- Upright steering pin above the twin rear wheel of a walk-behind machine. Heights are from the floor.
- Below: welded to a square tube, 50 mm outside and 40 inside, that ends at 520.
- A thrust ball bearing, 40 x 60 x 13 mm, sits on the pin with its top at 544, under a load cell that must feel the whole wheel load.
- Two bushes of 40 mm bore guide it, at 572 to 602 and 662 to 692.
- Above: a steering boss with a 30 mm bore seats at 693 and reaches to 788. It is driven by an 8 x 7 x 56 mm key and pulled down by an M12 screw.
- Loads: 5 kN upward, and 2.5 kN sideways at the floor.
- Turns 90 degrees each way, by hand, outdoors.
- 60 a year.

Side force at the floor governs. At the lower bush it makes 2.5 kN x 0.574 m = 1.44 kN m, and a 39.85 mm journal then sees 231 MPa. S355, which yields at 325 MPa in bar this thick, would leave a factor of only 1.4 against kerb knocks, so I take 42CrMo4, and preheat the foot before it is welded.

It is turned from bar in steps. A spigot 30 mm long centres it in the square tube. It is drawn 0.15 mm under 40, but the inside of a bought tube can be up to 1.5 mm off either way, so I have the spigot roughed to 42 mm and finished 0.15 mm under the tube as measured. A 64 mm collar, from 520 to 531, sits on the tube's end and carries the thrust bearing. The journal runs 0.15 mm under 40 to leave play in the bushes, and ends in a shoulder at 693.

Where the journal meets the collar, the side force makes 2.5 kN x 0.531 m = 1.33 kN m, or 214 MPa before the notch adds to it. A sharp corner could start a crack there, so it has a radius of 0.5 mm; the bearing's own corner of 0.6 mm clears that.

The boss is screwed down on that shoulder and not on the bearing, so the pin stays free to slide and the load cell reads the true load while nothing pushes the wheel sideways. A side force disturbs it: each kN at the floor presses on the two bushes with 14 kN in all, and at a friction of 0.1 they can hold back 1.4 kN. So no limit may rest on a reading taken in a turn or against a kerb. The 30 mm stem stops at 768, below the boss's top, so the M12 screw always pulls on the boss.

CAD program (FreeCAD, mm):

```python
"""Kingpin. Its collar carries the thrust bearing. The boss is screwed down on its shoulder, which leaves it free to slide against the load cell."""

import math
import FreeCAD as App
import Part
from FreeCAD import Vector

SLIP = 0.04
WELD_GAP = 0.15  # on the diameter; the spigot is finished to suit the tube as measured
BUSH_PLAY = 0.15  # on the diameter; about 0.06 of it is lost as the bush is pressed in and its bore closes
PITCH = {3: 0.5, 4: 0.7, 5: 0.8, 6: 1, 8: 1.25, 10: 1.5, 12: 1.75, 16: 2}
HEAD_PIN = 40
STEERING_KEY = (8, 7, 4)
KEY_LONG = 56
POST_SIDE = 50
POST_WALL = 5
POST_ENDS = (160, 520)
HEAD_TUBE = (564, 700)
SEAL_WIDE = 7
LOAD_CELL = (79, 22)
CELL_RECESS = 2
THRUST_HIGH = 13
THRUST_FILLET = 0.5  # between collar and journal; the bearing's own corner of 0.6 clears it
THRUST_Z = HEAD_TUBE[0] - LOAD_CELL[1] + CELL_RECESS - THRUST_HIGH
STEM_D = 30
STEM_TOP = 768
STEM_KEY = 736


def tan(angle):
    return math.tan(math.radians(angle))


def half_section(corners):
    """Half the section of a round piece, as (radius, z)."""
    points = [Vector(r, 0, z) for r, z in corners]
    return Part.Face(Part.makePolygon(points + points[:1]))


def tapped_hole(thread, deep, pitch=None):
    """What drill and tap take out of a blind hole whose mouth is at z = 0."""
    pitch = pitch or PITCH[thread]
    core, bottom = (thread - pitch) / 2, deep + 3 * pitch
    section = half_section([(0, 1), (thread / 2, 1), (thread / 2, -deep), (core, -deep), (core, -bottom), (0, -bottom - core / tan(59))])
    return section.revolve(Vector(0, 0, 0), Vector(0, 0, 1), 360)


KINGPIN_SHOULDER = HEAD_TUBE[1] - SEAL_WIDE


def make_key(size):
    """Lies along z, and stands out along x from the bottom of its seat."""
    r = size[0] / 2
    h = KEY_LONG / 2 - r
    slot = Part.Wire([
        Part.LineSegment(Vector(0, r, -h), Vector(0, r, h)).toShape(),
        Part.Arc(Vector(0, r, h), Vector(0, 0, h + r), Vector(0, -r, h)).toShape(),
        Part.LineSegment(Vector(0, -r, h), Vector(0, -r, -h)).toShape(),
        Part.Arc(Vector(0, -r, -h), Vector(0, 0, -h - r), Vector(0, r, -h)).toShape(),
    ])
    return Part.Face(slot).extrude(Vector(size[1], 0, 0))


foot, top = POST_ENDS[1], KINGPIN_SHOULDER
spigot, journal, stem = POST_SIDE / 2 - POST_WALL - WELD_GAP / 2, (HEAD_PIN - BUSH_PLAY) / 2, (STEM_D - SLIP) / 2
pin = half_section([(0, foot - 30), (spigot - 1, foot - 30), (spigot, foot - 29), (spigot, foot), (32, foot), (32, THRUST_Z), (journal, THRUST_Z),
                    (journal, top - 1.5), (journal - 0.6, top), (stem, top), (stem, STEM_TOP - 1), (stem - 1, STEM_TOP), (0, STEM_TOP)])
pin = pin.revolve(Vector(0, 0, 0), Vector(0, 0, 1), 360)
corner = [e for e in pin.Edges if isinstance(e.Curve, Part.Circle)
          and abs(e.Curve.Center.z - THRUST_Z) < 1e-4 and abs(e.Curve.Radius - journal) < 1e-4]
pin = pin.makeFillet(THRUST_FILLET, corner)
pin = pin.cut(tapped_hole(12, 24).translated(Vector(0, 0, STEM_TOP)))
pin = pin.cut(make_key(STEERING_KEY).translated(Vector(STEM_D / 2 - STEERING_KEY[2], 0, STEM_KEY)))

result = pin
Part.show(result)
```
